A clamp lifts a row of bricks by many fingers, which must follow a row whose width drifts by 3 mm from end to end. We make 480 fingers a year.

Datum is the lowest of three slots in the outer face of the jaw beam; the next is 30 mm higher. These two hold M5 threads in pairs, 28 mm apart. Fingers hang at 95 mm pitch, and a coupling 28 mm wide must pass between two of them.

The pad's centre is 160 mm below the datum. Its backing plate has M5 threads 25 mm above and below that. One long angle is screwed to all of them with M5, 221 mm below; the rounding inside its corner starts at 230 mm.

The brick pushes the pad outward, away from the beam, with 67 N in normal use and 286 N when only two bricks are held. It must always spring back.

The finger is a leaf spring: it has to give a few millimetres at 67 N and survive 286 N without a set. A plain strip of hardened spring steel, 55 x 3 mm, does both.

It bends at the lower screws, where two 5.5 mm holes leave 44 mm of width and 66 mm³ of section modulus. Stress is 67 x 160 / 66 = 162 MPa normally and 693 MPa with two bricks. Mild steel would stay bent at the latter. The pad's centre moves about 3.6 mm at 67 N, more than the 3 mm drift.

At 55 mm wide it leaves 40 mm between fingers for the coupling. It is 275 mm long and ends 230 mm below the datum, just above the angle's rounding, so it lies flat.

Hardened strip is awkward to drill, so the laser cuts outline and all seven holes. Tumbling rounds the edges where cracks could start, and powder coating follows.

CAD program (CadQuery, mm):

```python
"""Finger. The origin is the middle of its lower end, on the face toward the beam; y points up, and the datum slot is at y = 230.
JAW_Z (the middle slot) and FINGER_TIP are heights in the whole machine."""

import cadquery as cq

BOTH = (-1, 1)
CLEAR = {4: 4.5, 5: 5.5, 6: 6.6, 8: 9, 10: 11, 12: 13.5}
PAD_SCREWS = 50
JAW_Z = 1195
JAW_SLOTS = (-30, 0, 30)
FINGER_W = 55
FINGER_L = 275
FINGER_T = 3
FINGER_TIP = 935
FINGER_SCREWS = 28
PAD_UP = 70
TOE_UP = 9
FINGER_BEAM_HOLES = [(s * FINGER_SCREWS / 2, JAW_Z + z - FINGER_TIP) for z in JAW_SLOTS[:2] for s in BOTH]
PAD_HOLES = [(0, s * PAD_SCREWS / 2) for s in BOTH]

finger = (
    cq.Workplane("XY")
    .box(FINGER_W, FINGER_L, FINGER_T, centered=(True, False, False))
    .edges("|Z")
    .fillet(3)
    .faces(">Z")
    .workplane(origin=(0, 0, 0))
    .pushPoints([*FINGER_BEAM_HOLES, *[(x, PAD_UP + y) for x, y in PAD_HOLES], (0, TOE_UP)])
    .hole(CLEAR[5])
)

result = finger
```
